The front of a syringe tower needs a cover that users see and wipe down, and through which eight valves are bolted to two bars behind it. Depths count forward from the cover's rear edge, heights from the bench. The lower bar's front face is at 37.5 mm, with valves at height 207; the upper bar's is at 20 mm, with valves at 273. The rows have four valves 58 mm apart, starting 67 and 93 mm left of the middle, each with two M2.5 screws 20 mm apart across and 16 in height, the left one higher. A frame plate inside, at 0 to 4 mm of depth, is 252 mm wide and runs from 5 to 309 mm in height. Two floor toes, 24 mm wide and 12 high, reach forward to 30 mm at 110 mm either side of the middle. Splashes of water, salts and oil are normal. The need is 30 a year.

Thirty covers a year won't pay for an injection mould, and a folded one would need joints at the step, so I vacuum-form it in ABS with a wall of about 2.5 mm. The sheet stretches to some 1.5 times its area, so it starts 4 mm thick, and a male form keeps the inside true to the bars and the frame plate. ABS wipes clean and stands water and salt.

The two bars give the shape: the face lies at 40 mm of depth over the lower one and steps back 17.5 mm at height 236 for the upper. In both places the wall lies flat on its bar, so the valve screws clamp it and it needs no fixings of its own.

The rim is 266 mm wide and runs from 2 to 313 mm in height, which clears the frame plate by 4.3 mm at each side, 1.3 above and 0.3 below. Forming doesn't hold 0.3 mm, so the inner edge of the underside is scraped back where it touches the plate. For release from the form the sides have 3° of draft, with 9 mm radii outside and 5 in the step.

After trimming, two notches 26 mm wide are cut for the toes, with 1 mm of room all round in plan, and sixteen 3.2 mm holes are drilled for the valves.

The part in CadQuery (millimetres):

```python
"""Left front cover. The origin lies on the bench under the middle of its front; y runs to the rear, so the rear edge is at y = 40."""

import math
import cadquery as cq

COVER_W, COVER_BOTTOM, COVER_TOP, COVER_D, COVER_R = 266, 2, 313, 40, 9
WALL, DRAFT = 2.5, 3
FRAME_Y = (COVER_D, 152)
PLATE_T = 4
BAR_T = 6
STANDOFF_L = 10
STEP_Z, STEP_D, STEP_R = 236, FRAME_Y[0] - PLATE_T - STANDOFF_L - BAR_T - WALL, 5
TOWER_FOOT_H, FLOOR_T, FLOOR_W = 6, 6, 244
TOE_W, TOE_Y, TOE_ROOM = 24, 10, 1
TOE_X, TOE_NOTCH_DEPTH = (FLOOR_W - TOE_W) / 2, COVER_D - TOE_Y + TOE_ROOM
VALVE_PITCH = 58
UPPER_ROW, LOWER_ROW = (-93, STEP_D, 273), (-67, 0, 207)  # first valve's x, the cover's face, height
VALVE_SCREWS = [(-10, 8), (10, -8)]


def drafted(origin, width, height, depth):
    """A block that narrows by the draft from its rim on the plane."""
    less = 2 * depth * math.tan(math.radians(DRAFT))
    return (
        cq.Workplane("XZ", origin=origin)
        .rect(width, height)
        .workplane(offset=depth)
        .rect(width - less, height - less)
        .loft(ruled=True)
    )


def front_cover_form(wall=0, skirt=0):
    slope, lean = math.tan(math.radians(DRAFT)), wall / math.cos(math.radians(DRAFT))
    rim, grow = (0, COVER_D + skirt, (COVER_TOP + COVER_BOTTOM) / 2), 2 * (skirt * slope - lean)
    root = (STEP_D + wall, STEP_Z + wall * slope - lean)
    step = (
        cq.Workplane("YZ")
        .polyline([(-1, root[1] - (root[0] + 1) * slope), root, (root[0], COVER_TOP + 9), (-1, COVER_TOP + 9)])
        .close()
        .extrude(COVER_W, both=True)
    )
    form = (
        drafted(rim, COVER_W + grow, COVER_TOP - COVER_BOTTOM + grow, COVER_D - wall + skirt)
        .cut(step)
        .edges(cq.selectors.NearestToPointSelector((0, *root)))
        .fillet(STEP_R + wall)
    )
    hollow = form.faces("%CYLINDER").edges("|X").vals()
    return (
        form.edges()
        .filter(lambda e: e.Center().y < COVER_D - 1 and not any(e.isSame(h) for h in hollow))
        .fillet(COVER_R - wall)
    )


def valve_holes(row, count):
    x, y, z = row
    points = [(x + k * VALVE_PITCH + dx, z + dz) for k in range(count) for dx, dz in VALVE_SCREWS]
    return cq.Workplane("XZ", origin=(0, y, 0)).pushPoints(points).circle(3.2 / 2).extrude(-WALL)


def toe_notches():
    return (
        cq.Workplane("XZ", origin=(0, COVER_D, 0))
        .pushPoints([(-TOE_X, 0), (TOE_X, 0)])
        .rect(TOE_W + 2 * TOE_ROOM, 3 * (TOWER_FOOT_H + FLOOR_T))
        .extrude(TOE_NOTCH_DEPTH)
        .edges("|Y")
        .fillet(4.5)
    )


def front_cover(lower_valves):
    return (
        front_cover_form()
        .cut(front_cover_form(WALL, 1))
        .cut(toe_notches())
        .cut(valve_holes(UPPER_ROW, 4))
        .cut(valve_holes(LOWER_ROW, lower_valves))
    )


result = front_cover(4)
```
